The hub joins two hinged propeller blades to a drone's motor. Datum: the rotor's axis at the motor's flat top, z up.

The top has tapped M3 holes at (±11.5, ±9.5) and a shaft head 12 mm across and 2 mm high. The blades turn about (0, ±36), each on a steel sleeve 7.97 mm across that an M5 screw clamps from above. A second plate on top of the sleeves takes about half the blades' pull. Each blade root is 9 mm thick and 24 mm across, with straight flanks 12 mm either side of its centre line for 12 mm outward, and rides on a 1 mm washer. A blade must stop 106° either way from pointing straight out.

At 6,000 rpm each blade pulls 2.3 kN. Torque peaks at 2.9 N m and lift at 120 N. Spray and washing reach it. Make 1,800 a year.

The pull runs from pivot to pivot, so the hub is a straight bar, 16 mm wide, 10 mm high and 88 mm long. It is milled from 6061, which holds the pivot seats and the motor register in line, and anodised.

The sleeves sit in seats 8 mm across and 2.5 mm deep, so the M5 threads below only clamp. Half the pull, about 1.2 kN, bears on roughly 8 x 2 mm after chamfers: 75 MPa.

Two wedges on top, 9 mm high, are the blade stops. Their faces lie at 16°, so a root's flank meets them flat at 106°. Their points stand 12.5 mm from the pivot and clear the round root by 0.5 mm.

The motor screws lie outside the bar, in feet 3 mm thick, where their heads clear its sides. A recess of 12.05 mm fits over the shaft head and centres the hub.

The part in OpenSCAD (millimetres):

```openscad
// Hub.

$fn = 96;
eps = 0.01;

M3_CLEAR = 3.4;
LEAD_IN = 0.5;
CABLE_CHAMFER = 0.3;
SHAFT_HEAD = [12, 2];
PIVOT_R = 36;
PIVOT_D = 5;
HUB_W = 16;
HUB_H = 10;
HUB_FOOT_T = 3;
HUB_LUG_D = 9;
HUB_SCREWS = [for (x = [-11.5, 11.5], y = [-9.5, 9.5]) [x, y]];
BLADE_STOP = 106;  // each blade swings so many degrees either way from open
STOP_BACK = 17;
STOP_H = 9;
ROOT_D = 24;
PIVOT_SEAT_D = 8;
HUB_SEAT = 2.5;

ORIGIN = [[0, 0]];
PIVOTS = [[0, PIVOT_R], [0, -PIVOT_R]];
STOP_TIP = PIVOT_R - ROOT_D / 2 / sin(BLADE_STOP);
STOP_FLANK = STOP_TIP - HUB_W / 2 * tan(BLADE_STOP - 90);

// Cylinders along z, from start to end.
module holes(points, d, start, end) {
    for (p = points)
        translate([p[0], p[1], min(start, end)])
            cylinder(d = d, h = abs(end - start));
}

// 90 degree countersinks, d across at z, that narrow toward way.
module sinks(points, d, z, way) {
    for (p = points)
        translate([p[0], p[1], z])
            rotate([way > 0 ? 0 : 180, 0, 0])
                translate([0, 0, -eps])
                    cylinder(r1 = d / 2 + eps, r2 = d / 2 - 2, h = 2 + eps);
}

// The counterbores that take the pull of the blades off the pivot sleeves.
module pivot_seats(z, way, depth) {
    holes(PIVOTS, PIVOT_SEAT_D, z - way * eps, z + way * depth);
    sinks(PIVOTS, PIVOT_SEAT_D + 2 * CABLE_CHAMFER, z, way);
}

module body() {
    linear_extrude(HUB_H)
        hull()
            for (p = PIVOTS)
                translate(p)
                    circle(d = HUB_W);
}

module lugs() {
    screw = HUB_SCREWS[3];
    linear_extrude(HUB_FOOT_T)
        for (side = [-1, 1])
            translate([side * (screw[0] - 1), 0])
                offset(r = HUB_LUG_D / 2)
                    square([2, 2 * screw[1]], center = true);
}

// the flanks of a blade's shank stop on these
module stops() {
    for (a = [0, 180])
        rotate([0, 0, a])
            translate([0, 0, HUB_H - eps])
                linear_extrude(STOP_H + eps)
                    polygon([
                        [-HUB_W / 2, STOP_BACK],
                        [HUB_W / 2, STOP_BACK],
                        [HUB_W / 2, STOP_FLANK],
                        [0, STOP_TIP],
                        [-HUB_W / 2, STOP_FLANK]
                    ]);
}

module hub() {
    difference() {
        union() {
            body();
            lugs();
            stops();
        }
        holes(ORIGIN, SHAFT_HEAD[0] + 0.05, -eps, SHAFT_HEAD[1] + 0.5);
        sinks(ORIGIN, SHAFT_HEAD[0] + 0.05 + 2 * LEAD_IN, 0, 1);
        holes(HUB_SCREWS, M3_CLEAR, -eps, HUB_FOOT_T + eps);
        holes(PIVOTS, PIVOT_D, -eps, HUB_H + eps);  // M5
        pivot_seats(HUB_H, -1, HUB_SEAT);
    }
}

hub();
```
